- Sprung lever that a fuse link's taut tail holds against the mouth of the fuse tube. While held, it latches a knee joint; when the link melts, it swings away and pulls the tail out.
- Datum: its 7 mm pivot pin, between ears 26 mm apart.
- Latch: a horn 8 mm thick catches the lever 12 mm along and 6.5 mm above the pin.
- The tube's mouth, 30 mm outside with a 14 mm bore, is centred 45 mm along and 9 mm up. The tail is 5.2 mm across and pulls with about 26 N.
- A torsion spring of 375 N·mm sits on the pin, 11.1 mm outside and 22.3 mm long.
- Swing: 55 degrees.
- Hot gas, rain; 50,000 a year.

The lever must be light to start fast, yet stiff between latch and tail. I fold it from 1.2 mm stainless 304, which stands rain and a short blast of gas without plating.

The body is a channel 25.4 mm wide, which fits the ears with 0.6 mm of play and leaves 23 mm inside for the spring. Its sides carry the 7.2 mm pivot holes and run on as flanges past the latch, where a window 9.6 mm wide takes the horn. Without the flanges the window would leave only flat strips to bend.

Beyond them a 15 mm tongue runs out and turns up 45 degrees to meet the tube's mouth. A 6 mm notch in its end keeps the tail from sliding off sideways. The tail bears there about 42 mm from the pin, so the spring alone presses on it with about 375 / 42 = 9 N.

CAD program (OpenSCAD, mm):

```openscad
// Flipper.

$fn = 96;

LUG_T = 8;
EAR_GAP = 26;
PIN_BORE = 7.2;
FLIPPER_T = 1.2;
FLIPPER_W = EAR_GAP - 0.6;
FLIPPER_BACK = 6.5;
FLIPPER_L = 35;
LATCH_AT = 12;
FLIPPER_HEEL = 10;
ACROSS = [90, 0, 0];
eps = 0.01;

back = FLIPPER_BACK + FLIPPER_T;
bend = 2 * FLIPPER_T;
knee = [FLIPPER_L, FLIPPER_BACK];
knee_angle = 45;

function polar(start, length, angle) = start + length * [cos(angle), sin(angle)];

function both_sides(half) =
    concat([for (i = [len(half) - 1 : -1 : 0])
                [-half[i][0], half[i][1], len(half[i]) > 2 ? half[i][2] : 0]],
           half);

// The arc of radius r that rounds the corner p between a and b
function corner(a, p, b, r) =
    let (come = (p - a) / norm(p - a),
         go = (b - p) / norm(b - p),
         turn = atan2(cross(come, go), come * go),
         side = sign(turn),
         heading = atan2(come[1], come[0]),
         centre = p - come * r * tan(abs(turn) / 2) + r * side * [-come[1], come[0]],
         n = ceil($fn * abs(turn) / 360))
    [for (i = [0 : n])
        let (t = heading + turn * i / n)
        centre + r * side * [sin(t), -cos(t)]];

// A closed shape through corners [x, y] or [x, y, radius]
module outline(points) {
    n = len(points);
    xy = [for (p = points) [p[0], p[1]]];
    polygon([for (i = [0 : n - 1])
        let (r = len(points[i]) > 2 ? points[i][2] : 0)
        each r > 0 ? corner(xy[(i + n - 1) % n], xy[i], xy[(i + 1) % n], r) : [xy[i]]]);
}

// the ears run on as flanges past the latch
module ears() {
    inner = FLIPPER_W / 2 - FLIPPER_T;
    intersection() {
        rotate([90, 0, 90])
            linear_extrude(2 * FLIPPER_L, center = true)
                difference() {
                    outline(both_sides([[FLIPPER_W / 2, back, bend], [FLIPPER_W / 2, -7]]));
                    outline(both_sides([[inner, FLIPPER_BACK, bend - FLIPPER_T], [inner, -8]]));
                }
        rotate(ACROSS)
            linear_extrude(2 * FLIPPER_W, center = true)
                outline([[-6, back + eps], [-6, -6, 5], [5, -6, 5], [8, 1, 3], [30, 2, 2], [30, back + eps]]);
    }
}

module tongue() {
    tip = polar(knee, 11, knee_angle);
    rotate(ACROSS)
        linear_extrude(2 * 7.5, center = true)
            outline([
                [-FLIPPER_HEEL, FLIPPER_BACK],
                [knee[0], knee[1], 4],
                tip,
                polar(tip, FLIPPER_T, knee_angle + 90),
                [knee[0] - FLIPPER_T * tan(knee_angle / 2), back, 4 - FLIPPER_T],
                [-FLIPPER_HEEL, back]
            ]);
}

difference() {
    union() {
        ears();
        tongue();
    }

    // notch for the tail
    translate([knee[0], 0, knee[1]])
        rotate([0, -knee_angle, 0])
            translate([10.5, 0, 0])
                cylinder(r = 3, h = 6, center = true);

    // latch window
    translate([LATCH_AT - 7.5, -(LUG_T + 1.6) / 2, 0])
        cube([7.5, LUG_T + 1.6, 2 * back]);

    // pin bore
    rotate(ACROSS)
        cylinder(d = PIN_BORE, h = 2 * FLIPPER_W, center = true);
}
```
